- Closes the open lower end of a gate door's free leg, so that no cut edge is left for hands and paws.
- The leg is a white steel tube, 15.9 mm outside with a 1.2 mm wall, cut square and facing down.
- Paint may narrow its 13.5 mm bore by up to 0.07 mm a side.
- The end is 35 mm above the gate's rail and swings over it; the nearest post is 10 mm to the side.
- It carries no load, but must stay in through knocks and mopping.
- It goes in by hand after painting. 30,000 a year.

With no load to carry, what matters is a grip that copes with a painted or a bare bore. The plug is moulded in white HDPE, soft enough for its ribs to crush.

The shank is 12 mm long and 0.15 mm clear of the bare bore all round. Eight ribs stand 0.15 mm a side over that bore, so paint only tightens them. Their last 1.5 mm slopes at 14° and leads the plug in by hand.

The head is 2 mm thick, matches the tube's 15.9 mm and has its edge rounded by 1 mm, so nothing catches. The shank is hollow up to the head, with a wall of 1.5 to 1.9 mm close to the head's thickness, so it cools evenly. Drafted faces let it leave a mould parted under the head.

The part in FreeCAD (millimetres):

```python
"""Door plug, drawn head up with the tube's cut end at z = 0; in the gate it is turned over, head down."""

import math

import FreeCAD as App
import Part
from FreeCAD import Vector

HOOP_D = 15.9
HOOP_WALL = 1.2
PLUG_T = 2
EDGE_R = 1
PLUG_L = 12
PLUG_WALL = 1.8
RIBS, RIB_R, RIB_LAND, RIB_LEAD, LEAD_ANGLE = 8, 0.7, 2.8, 1.5, 14
GRIP, SHANK_GAP = 0.15, 0.15  # a side: ribs over the bare bore (its coat adds 0.07), shank under it
DRAFT, BORE_DRAFT, ROOT_R = 1, 0.5, 0.6


def drafted_disc(r, height, z, fillet_r):
    """A disc standing on z, narrowing upwards by DRAFT, with its top edge rounded."""
    top_r = r - height * math.tan(math.radians(DRAFT))
    disc = Part.makeCone(r, top_r, height, Vector(0, 0, z))
    top = max(disc.Faces, key=lambda f: f.CenterOfMass.z)
    return disc.makeFillet(fillet_r, top.Edges)


def round_plug(tube_d, tube_wall, head_t, length):
    """A head flush with the tube's outline, on a shank whose crush ribs grip the bore."""
    head = drafted_disc(tube_d / 2, head_t, 0, EDGE_R)

    shank_r = tube_d / 2 - tube_wall - SHANK_GAP
    shank_end_r = shank_r - length * math.tan(math.radians(BORE_DRAFT))
    shank = Part.makeCone(shank_end_r, shank_r, length, Vector(0, 0, -length))

    rib_x = tube_d / 2 - tube_wall + GRIP - RIB_R
    lead_r = RIB_R - (length - RIB_LAND - RIB_LEAD) * math.tan(math.radians(BORE_DRAFT))
    tip_r = lead_r - RIB_LEAD * math.tan(math.radians(LEAD_ANGLE))
    profile = Part.makePolygon(
        [
            Vector(rib_x, 0, 0),
            Vector(rib_x - RIB_R, 0, 0),
            Vector(rib_x - RIB_R, 0, -RIB_LAND),
            Vector(rib_x - lead_r, 0, -length + RIB_LEAD),
            Vector(rib_x - tip_r, 0, -length),
            Vector(rib_x, 0, -length),
            Vector(rib_x, 0, 0),
        ]
    )
    rib = Part.Face(profile).revolve(Vector(rib_x, 0, 0), Vector(0, 0, 1), 360)
    ribs = [rib.rotated(Vector(0, 0, 0), Vector(0, 0, 1), i * 360 / RIBS) for i in range(RIBS)]
    return head.fuse(shank).multiFuse(ribs).removeSplitter()


blank = round_plug(HOOP_D, HOOP_WALL, PLUG_T, PLUG_L)
bore = drafted_disc(HOOP_D / 2 - HOOP_WALL - PLUG_WALL, PLUG_L, -PLUG_L, ROOT_R)

result = blank.cut(bore).removeSplitter()
Part.show(result)
```
